Two of these discs work in each small 11:1 cycloidal reducer of a robot arm, 80 a year in all. A disc rolls inside twelve 6 mm rollers on a 50 mm circle while a crank swings its centre by 1.2 mm, and it turns six output rollers, 4.58 mm across, on a 31 mm circle. The crank's bearing is 12 x 21 x 5 mm and begins 1.9 mm from the reducer's middle plane. The twin disc mirrors this one on the other side of that plane, and the chamber ends 7.5 mm from it. Together they give 3.0 N m at stall. All runs in grease, and play at the output shows at the tool.

Eleven lobes in twelve rollers give the 11:1. The outline is the curve parallel to the rollers' path, set back 0.01 mm so that it runs free with little play. No print holds that, so the disc is printed flat and solid in PETG, then the lobes are milled, the seat bored and the holes reamed.

It is 6.5 mm thick: that leaves 0.5 mm to the middle plane, so 1 mm between the twins, and 0.5 mm to the chamber's end. The bearing presses into a 20.96 mm seat against a 1.4 mm lip, which faces the twin. One piece serves both places, turned over.

The output holes are 7 mm: the roller, twice the throw, and 0.02 mm of play. They leave 1.5 mm of plastic to the bearing's seat and 1.8 mm to the hollows between the lobes. These are the thin places, and the reason not to make the holes or the bearing larger.

The part in build123d (millimetres):

```python
"""R11 disc. The side with the lip, which faces the twin, lies on z = 0, 0.5 mm from the reducer's middle plane.
The disc reaches from there down to z = -6.5, and z is its own axis."""

import math
from dataclasses import dataclass
from build123d import *

HERE, CUT = Location(), Mode.SUBTRACT


def polar(radius, angle):
    return radius * math.cos(math.radians(angle)), radius * math.sin(math.radians(angle))


def circle(radius, angles, z=0, start=0):
    """Places on a circle, at the given angles or so many evenly spaced."""
    angles = [start + k * 360 / angles for k in range(angles)] if isinstance(angles, int) else angles
    return [Pos(*polar(radius, angle), z) for angle in angles]


def many(things):
    return things if isinstance(things, list) else [things]


PRESS = 0.04
LEAD = 0.5  # lead-in chamfer of seats and spigots
BEARINGS = {  # bore, outside, width, grams
    "624": (4, 13, 5, 3), "688": (8, 16, 5, 4), "6801": (12, 21, 5, 6), "6802": (15, 24, 5, 7),
    "6806": (30, 42, 7, 24), "6808": (40, 52, 7, 33), "6809": (45, 58, 7, 40), "6811": (55, 72, 9, 83), "6814": (70, 90, 10, 135)}


@dataclass(frozen=True)
class Stepper:
    """A NEMA frame: the flange lies on z = 0, the shaft points up, its flat is at +y and the socket at -y."""
    name: str
    side: float
    length: float
    holes: float
    pilot: float
    pilot_height: float
    shaft: float
    reach: float
    caps: tuple
    torque: float
    amps: float
    grams: int
    shaft_grams: int
    plug: str


NEMA17 = Stepper("Motor 17", 42.3, 40, 31, 22, 2, 5, 24, (8, 9), 0.42, 1.7, 272, 8, "JST PH 4")
RING_ROLLER = 6
LOBE_PLAY = 0.01


@dataclass(frozen=True)
class Core:
    """What turns in a reducer. Heights are from the motor's flange."""
    name: str
    main_bearing: str
    cam_bearing: str
    throw: float
    collar: float
    floor: float
    ring: tuple
    lid: float
    face: float
    shoulder: float
    disc: float
    lip: float
    pins: int
    pin: tuple
    pin_circle: float
    hole: float
    screw: int
    screw_circle: float


@dataclass(frozen=True)
class Reducer:
    """A cartridge of motor plate, two half rings and lid. Four screws close it and four more hold it in its link.
    Four dowels run through it and stand out by the length key, to pass the ring's torque into the link.
    The ring pins reach beyond the half rings, into plate and lid, by pin_seat."""
    name: str
    core: Core
    motor: Stepper
    lobes: int
    pin_circle: float
    radius: float
    screw_circle: float
    closing: tuple
    mounting: tuple
    dowels: tuple
    dowel: tuple
    key: float = 5
    pin: float = 4
    pin_seat: float = 0
    sunk_mounting: bool = True


SMALL = Core("Small", "6808", "6801", throw=1.2, collar=15, floor=6, ring=(13, 31), lid=39.5, face=40, shoulder=1.5, disc=6.5, lip=1.4,
             pins=6, pin=(3, 40), pin_circle=15.5, hole=7, screw=3, screw_circle=13)
R11 = Reducer("R11", SMALL, NEMA17, 11, 25, 35, 31, (70, 110, 250, 290), (20, 160, 200, 340), (9, 171, 189, 351), (3, 40), pin=3,
              sunk_mounting=False)


def turned(profile, seat=HERE, mode=Mode.ADD):
    """A profile of (radius, z) revolved about the z of the seat."""
    with BuildPart(mode=Mode.PRIVATE) as ring:
        with BuildSketch(Plane.XZ):
            Polygon(*profile, align=None)
        revolve(axis=Axis.Z)
    add([place * ring.part for place in many(seat)], mode=mode)


def pocket(seat, d, mouth, floor):
    """A round pocket with a lead-in at its mouth."""
    lead = math.copysign(LEAD, floor - mouth)
    turned([(0, mouth), (d / 2 + LEAD, mouth), (d / 2, mouth + lead), (d / 2, floor), (0, floor)], seat, CUT)


def housing_bore(bearing):
    return BEARINGS[bearing][1] - PRESS


def shoulders(bearing):
    """Radii of the shoulders for a bearing's inner and outer ring."""
    inside, outside = BEARINGS[bearing][:2]
    step = max(1.4, (outside - inside) / 8)
    return inside / 2 + step, outside / 2 - step


def output_pins(core):
    """Places of the pins on which the output rollers turn. The disc has a hole round each."""
    return circle(core.pin_circle, core.pins, start=180 / core.pins)


def lobe_points(reducer, steps):
    """On the curve parallel to the rollers' epitrochoid: so many to a lobe, from the hollow at +x onward."""
    throw, pins, points = reducer.core.throw, reducer.lobes + 1, []
    for k in range(steps * reducer.lobes):
        angle = 360 * k / (steps * reducer.lobes)
        angle -= 30 / reducer.lobes * math.sin(math.radians(reducer.lobes * angle))  # closer in the hollows
        pin = Vector(polar(reducer.pin_circle, angle)) - Vector(polar(throw, pins * angle))
        normal = Vector(polar(reducer.pin_circle, angle)) - Vector(polar(throw * pins, pins * angle))
        points.append(pin - normal.normalized() * (RING_ROLLER / 2 + LOBE_PLAY))
    return points


reducer = R11

core, points = reducer.core, lobe_points(reducer, 24)
with BuildPart() as disc:
    with BuildSketch():
        with BuildLine():
            Spline(*points, periodic=True)
        make_face()
        Circle(shoulders(core.cam_bearing)[1], mode=CUT)
        with Locations(*output_pins(core)):
            Circle(core.hole / 2, mode=CUT)
    extrude(amount=-core.disc)
    pocket(HERE, housing_bore(core.cam_bearing), -core.disc, -core.lip)

result = disc.part
```
